Between a nut and the flared end of a soft plastic tube sits a part that passes on the nut's push and keeps the turning nut from rubbing on the flare.

- Tube: 25.4 mm outside. Its flare rises in a step, 60° from the axis, to 28.8 mm.
- Datum: the nut's flat shoulder. With the nut tight, the 28.4 mm circle on the flare's step lies 9 mm in front of it.
- Inside that same diameter, the shoulder has a conical lip, also at 60°, that stands 0.7 mm forward and ends at 26 mm.
- The nut's bore here is 30.2 mm, and its corner with the shoulder is rounded by 0.3 mm. A groove 30.7 mm across and 1.4 mm wide at its floor is centred 4.5 mm from the shoulder.
- The part must stay in the loose nut, turn in it, and work whichever way round it is put in.
- 710 N along the axis, held for years, at up to 120 °C in chemical fumes; it stays out of the liquid.
- 10,000 a year.

Because it may go in either way round, the ring is the same at both ends: 9 mm long, with a 60° cone in each face from 28.4 down to 25.5 mm. One cone presses the flare's step, the other sits on the nut's lip. Seen along the axis, a cone covers 123 mm², so 710 N gives 5.8 MPa.

PVDF is stiffer than the tube and holds its shape while the flare is pressed. The outside is 30 mm, 0.1 mm a side free in the nut, so the nut can slip round it.

Inside, tapered bores lead the tube to a land 1.5 mm long and 25.2 mm across, which grips it by 0.1 mm a side. Three round nibs stand 0.3 mm proud at mid-length. They squeeze 0.2 mm past the nut's bore and then run free in the groove.

The ring is injection moulded and parted through the nibs, which keeps flash off the cones.

CAD program (OpenSCAD, mm):

```openscad
// Grip ring. Z is its axis; Z = 0 is its mid-length, 4.5 mm from the nut's shoulder.

$fn = 96;

DRAFT = 0.6;
SLOPE = tan(DRAFT);
ROOT_R = 0.3;  // on the outer corners, to clear the rounding in the nut's corner
TUBE_R = 25.4 / 2;
SEAL_ANGLE = 60;  // of both pressing cones, from the axis, like the flare's step and the nut's lip
CONE_SLOPE = tan(SEAL_ANGLE);
GRIP_R = 15;
GRIP_L = 9;
GRIP_EDGE_R = 25.5 / 2;  // where its pressing cones begin
GRIP_CONE_R = 14.2;  // and end
GRIP_LAND = 1.5;
GRIP_BITE = 0.1;  // the land is this much tighter than the tube, a side
NIBS = 3;
NIB_R = 1;
NIB_H = 0.3;

land_r = TUBE_R - GRIP_BITE;
middle = GRIP_L / 2;

// Upper half of the ring's section, its outer corner rounded by ROOT_R
module half_section() {
    steps = 16;
    round_y = middle - ROOT_R;
    round_x = GRIP_R - round_y * SLOPE - ROOT_R / cos(DRAFT);
    polygon(concat(
        [[land_r, 0], [GRIP_R, 0]],
        [for (i = [0:steps])
            let (a = DRAFT + (90 - DRAFT) * i / steps)
            [round_x + ROOT_R * cos(a), round_y + ROOT_R * sin(a)]],
        [[GRIP_CONE_R, middle],
         [GRIP_EDGE_R, middle - (GRIP_CONE_R - GRIP_EDGE_R) / CONE_SLOPE],
         [land_r, GRIP_LAND / 2]]
    ));
}

union() {
    // Tapered bores lead 1 inch tube into the gripping land; either cone presses on the flare's step
    rotate_extrude($fn = 192) {
        half_section();
        mirror([0, 1]) half_section();
    }

    // Nibs that snap into the nut's track and turn in it
    for (i = [0:NIBS - 1])
        rotate([0, 0, 180 / NIBS + i * 360 / NIBS])
            translate([GRIP_R + NIB_H - NIB_R, 0, 0])
                sphere(NIB_R);
}
```
